A gate drive's rod moves 55 mm and tilts 1.4 degrees inside a welded bellows, and this ring joins the bellows' moving end to the rod, tight enough for 1e-6 Pa and a bake at 150 °C. The bellows has 0.1 mm folds of 52 mm outside and 38 mm inside diameter, with vacuum within, and is edge welded to the ring's front. The rod's tail measures 34.98 mm and steps up to 36 mm at a 45 degree shoulder; a carrier, pinned across the rod, has its face 6.0 mm behind the front of that shoulder, and a 35 x 2 mm O-ring seals on the tail. The atmosphere presses the ring forward with about 60 N, and 400 are needed a year.

The ring has to take a weld to 0.1 mm sheet on its rim and a rubber seal in its bore. I turn it from 316L, whose low carbon keeps the metal beside the weld stainless.

The weld is made on a lip 0.5 mm thick and 2 mm high, set free by a 1.5 mm groove behind it. On a solid rim, the ring would draw the heat away and the thin fold would burn before the ring melted.

The bore is 35.05 mm, a sliding fit on the tail. Its groove, 38 mm in diameter and 2.65 mm wide, squeezes the O-ring by about 25% and leaves 1.6 mm of metal on each side. A 0.5 mm chamfer at the front matches the rod's shoulder, which takes the 60 N.

The thickness is 5.9 mm in a space of 6.0 mm. A ring thicker than that space would hold the carrier back, and the holes for the cross pin would not line up.

The model, in build123d:

```python
"""Moving ring."""

from build123d import *

BELLOWS_OD = 52
LIP_H, LIP_T, LIP_ROOT = 2, 0.5, 48
MOVING_T = 5.9
MOVING_GROOVE_W = 2.65
ROD_D = 36
TAIL_D = 35
SHOULDER = (ROD_D - TAIL_D) / 2
MOVING_BORE = TAIL_D + 0.05
MOVING_GROOVE_D = TAIL_D + 3
X = Vector(1, 0, 0)
Y = Vector(0, 1, 0)


def facing(normal, point):
    """A place whose z axis is the outward normal of a face."""
    return Plane(point, x_dir=Y if normal.X else X, z_dir=normal).location


def on(normal, points):
    return Locations(*[facing(normal, point) for point in points])


with BuildPart() as ring:
    with BuildSketch(Plane.YZ):
        Circle(BELLOWS_OD / 2)
        Circle(MOVING_BORE / 2, mode=Mode.SUBTRACT)
    extrude(amount=MOVING_T)
    chamfer(ring.edges().filter_by(GeomType.CIRCLE).group_by(SortBy.RADIUS)[0].sort_by(Axis.X)[0], SHOULDER)
    with BuildSketch(Plane.YZ.offset(LIP_T)):
        Circle(BELLOWS_OD / 2)
        Circle(LIP_ROOT / 2, mode=Mode.SUBTRACT)
    extrude(amount=LIP_H - LIP_T, mode=Mode.SUBTRACT)
    with on(X, [(MOVING_T / 2, 0, 0)]):
        Cylinder(MOVING_GROOVE_D / 2, MOVING_GROOVE_W, mode=Mode.SUBTRACT)

result = ring.part
```
